Front end of a small stepper motor. It holds the front bearing and bolts to a bracket. z = 0 is the bracket face, positive into the motor.
- Bracket: 42 mm square, hole for a 22 h8 boss 2 mm high, M3 screws on a 31 mm square needing 4.5 mm of thread.
- M3 tie screws come from behind in the same four places and end at z = 4.8.
- Stator face at z = 7.6, bore 25.00 mm. The 24.88 mm rotor starts at z = 9 and must not touch the bore.
- Bearing 16 × 5 mm at z = 1 to 6. Its outer ring, 13.6 mm inside, slides; nothing else of it may touch. Shaft 5 mm.
- Coil former: from radius 13.3 to an octagon 37.3 mm across flats, z = 3.8 to 7.6, plus eight 1.6 mm posts at radius 19.8, 17.6° either side of each diagonal.
- 55 N radial and 12 N forward on the bearing; about 12 W flows to the bracket.
- 100,000 a year, under 30 g.

The cap must conduct heat, stay light and centre a rotor with only 0.06 mm of air round it. Die-cast A380 does the first two at this volume, and a lathe adds the accuracy.

A 24.98 mm spigot, 1.1 mm long, centres the cap in the stator bore and stops 0.3 mm short of the rotor. It is turned in one chucking with the stack face and the 16.01 mm bearing seat, so all three run true. The seat ends on a shoulder with a 13.6 mm relief, which touches only the outer ring.

An octagonal recess down to a 2 mm floor takes the coil former. Eight 4 mm pockets clear its posts and leave about 1.4 mm of side wall. The outside has 1° of draft and the recess 3°.

The flange and the 21.984 mm boss are turned from the front. Each corner has one M3 thread right through, shared by a bracket screw and a tie screw.

The model, in FreeCAD:

```python
"""Front cap."""

import FreeCAD as App
import Part
from FreeCAD import Vector
from math import cos, radians, sqrt, tan

FRAME = 42
HOLE_SQUARE = 31
THREAD_D = 3
THREAD_MOUTH_D = 3.5
BOSS_D, BOSS_H = 22, 2
PILOT_D = BOSS_D - 0.016  # 22 h8 for the bracket's bore
POLES = 8
POLE_PITCH = 360 / POLES
BORE_D = 25
BEARING_D = 16
FRONT_L = 7.6
CAP_CORNER, CAP_CORNER_R, CAP_EDGE_R, BOSS_CHAMFER = 4, 1.5, 0.7, 0.3
OPENING_D = 9
OUTSIDE_DRAFT, PIN_DRAFT, INSIDE_DRAFT, CAST_R, STOCK = 1, 2, 3, 0.8, 0.4
RECESS, RECESS_R, CAP_FLOOR = 19.1, 2, 2  # eight-sided room for the coil ends, from the axis
HUB_D = BORE_D + 2 * STOCK
SPIGOT_D, SPIGOT_H, SPIGOT_RELIEF, SPIGOT_CHAMFER = 24.98, 1.1, 0.2, 0.3  # centres the cap in three sheets of the stator
SEAT_D, SEAT_CHAMFER = 16.01, 0.3  # 16 H7
SHOULDER_BORE, SHOULDER_H = 13.6, 0.5
TAP_CORE_D = 2.5
POCKET_D, POCKET_PLAY = 4, 0.7  # room round and over a post of an insulator
POST_OUT = 18.9
POST_SIDE = 6
FENCE_H = 3.8
FRONT_BEARING_AT = 1


def turned(point, angle):
    return App.Rotation(Vector(0, 0, 1), angle).multVec(point)


def screw_places():
    half = HOLE_SQUARE / 2
    return [Vector(x, y, 0) for x in (-half, half) for y in (-half, half)]


def by_slot(slot, out=POST_OUT):
    """The place of one of the coil former's eight posts, which stand on either side of each diagonal."""
    if slot % 2:
        return turned(Vector(out, POST_SIDE, 0), slot * POLE_PITCH)
    return turned(Vector(out, -POST_SIDE, 0), (slot + 1) * POLE_PITCH)


FRONT_POSTS = [by_slot(k) for k in range(POLES)]


def copies(shape, places):
    return [shape.translated(place) for place in places]


def edges_at(shape, z):
    """The edges that lie at one height."""
    return [e for e in shape.Edges if abs(e.CenterOfMass.z - z) < 1e-3]


def octagon(flat, diagonal, corner_r, z):
    """A round-cornered octagon, by the distances of its square and its diagonal sides from the axis."""
    a, b = flat, diagonal * sqrt(2) - flat
    corners = [Vector(x, y, z) for x, y in
               ((a, b), (b, a), (-b, a), (-a, b), (-a, -b), (-b, -a), (b, -a), (a, -b))]
    half_turn = radians(22.5)
    setback = corner_r * tan(half_turn)
    arcs = []
    for i, corner in enumerate(corners):
        back = (corners[i - 1] - corner).normalize()
        onward = (corners[(i + 1) % 8] - corner).normalize()
        inward = (back + onward).normalize()
        arcs.append((corner + back * setback,
                     corner + inward * (corner_r / cos(half_turn) - corner_r),
                     corner + onward * setback))
    edges = []
    for i, arc in enumerate(arcs):
        edges.append(Part.Arc(*arc).toShape())
        edges.append(Part.LineSegment(arc[2], arcs[(i + 1) % 8][0]).toShape())
    return Part.Wire(edges)


def drafted_octagon(flat, diagonal, corner_r, start, end, draft):
    """An eight-sided block, narrower by the draft toward its end."""
    inset = abs(end - start) * tan(radians(draft))
    return Part.makeLoft([octagon(flat, diagonal, corner_r, start),
                          octagon(flat - inset, diagonal - inset, corner_r - inset, end)], True, True)


def cap_outside(length, face_stock):
    """The drafted block of a cap, with stock on the face that meets the stack."""
    block = drafted_octagon(FRAME / 2, (FRAME - CAP_CORNER) / sqrt(2), CAP_CORNER_R,
                            length + STOCK, -face_stock, OUTSIDE_DRAFT)
    return block.makeFillet(CAP_EDGE_R + face_stock, edges_at(block, -face_stock))


def cone(d, start, end, draft, tip_r=0):
    """A round boss or core pin: d across at its start, and narrower by the draft toward its end."""
    height = abs(end - start)
    pin = Part.makeCone(d / 2, d / 2 - height * tan(radians(draft)), height,
                        Vector(0, 0, start), Vector(0, 0, 1 if end > start else -1))
    if tip_r:
        pin = pin.makeFillet(tip_r, edges_at(pin, end))
    return pin


def with_draft(size, depth, draft):
    """The size at the mouth of a hole that has this size so far down."""
    return size + 2 * depth * tan(radians(draft))


def recess(length, top, floor):
    """The steel that forms a recess from top down to floor; a hub rises in its middle."""
    steel = drafted_octagon(RECESS, RECESS, RECESS_R, top, floor, INSIDE_DRAFT)
    steel = steel.cut(cap_hub(length))
    return steel.makeFillet(CAST_R, edges_at(steel, floor))


def post_pocket(length, post_h):
    return cone(POCKET_D, length + STOCK, length - post_h - POCKET_PLAY, INSIDE_DRAFT, CAST_R)


def cap_hub(length):
    top = length + SPIGOT_H + STOCK
    return cone(with_draft(HUB_D, top - CAP_FLOOR, PIN_DRAFT), CAP_FLOOR, top, PIN_DRAFT)


def turning(points):
    """The ring that a profile of (radius, height) points sweeps round the axis."""
    points = [Vector(x, 0, z) for x, z in points]
    face = Part.Face(Part.makePolygon(points + points[:1]))
    return face.revolve(Vector(0, 0, 0), Vector(0, 0, 1), 360)


def cap_turning(length, seat_floor):
    """What the lathe takes off the inner side: stack face, spigot and bearing seat, all in one chucking."""
    top, spigot, seat = length + SPIGOT_H, SPIGOT_D / 2, SEAT_D / 2
    return turning([(0, seat_floor), (seat, seat_floor), (seat, top - SEAT_CHAMFER), (seat + SEAT_CHAMFER, top),
                    (spigot - SPIGOT_CHAMFER, top), (spigot, top - SPIGOT_CHAMFER), (spigot, length - SPIGOT_RELIEF),
                    (spigot + 1, length - SPIGOT_RELIEF), (spigot + 1, length), (FRAME, length), (FRAME, top + 1), (0, top + 1)])


def front_outside():
    body = cap_outside(FRONT_L, STOCK)
    return body.fuse(cone(BOSS_D + 2 * STOCK, -STOCK, -BOSS_H, INSIDE_DRAFT)).removeSplitter()


def front_casting():
    top, relief = FRONT_L + SPIGOT_H + STOCK, FRONT_BEARING_AT - SHOULDER_H
    casting = front_outside().fuse(cap_hub(FRONT_L)).removeSplitter()
    casting = casting.cut(recess(FRONT_L, FRONT_L + STOCK, CAP_FLOOR))
    for pocket in copies(post_pocket(FRONT_L, FENCE_H), FRONT_POSTS):
        casting = casting.cut(pocket)
    casting = casting.cut(cone(BEARING_D - STOCK, top, FRONT_BEARING_AT + STOCK, INSIDE_DRAFT))
    casting = casting.cut(cone(SHOULDER_BORE, FRONT_BEARING_AT + STOCK, relief, INSIDE_DRAFT))
    casting = casting.cut(cone(with_draft(OPENING_D, relief + BOSS_H, INSIDE_DRAFT), relief, -BOSS_H, INSIDE_DRAFT))
    for core in copies(cone(TAP_CORE_D, FRONT_L + STOCK, CAP_FLOOR, PIN_DRAFT), screw_places()):
        casting = casting.cut(core)
    for mouth in copies(cone(THREAD_MOUTH_D + STOCK, FRONT_L + STOCK, FRONT_L - STOCK, 45), screw_places()):
        casting = casting.cut(mouth)
    return casting.removeSplitter()


cap = front_casting()
cap = cap.cut(cap_turning(FRONT_L, FRONT_BEARING_AT))
# NEMA 17 flange and locating boss
cap = cap.cut(turning([(FRAME, 0), (PILOT_D / 2, 0), (PILOT_D / 2, BOSS_CHAMFER - BOSS_H),
                       (PILOT_D / 2 - BOSS_CHAMFER, -BOSS_H), (FRAME, -BOSS_H)]))
# M3 through: mounting screws from the front, tie screws from the rear
for hole in copies(Part.makeCylinder(THREAD_D / 2, FRONT_L + SPIGOT_H), screw_places()):
    cap = cap.cut(hole)
for sink in copies(Part.makeCone(THREAD_MOUTH_D / 2, 0, THREAD_MOUTH_D / 2), screw_places()):
    cap = cap.cut(sink)

result = cap.removeSplitter()
Part.show(result)
```
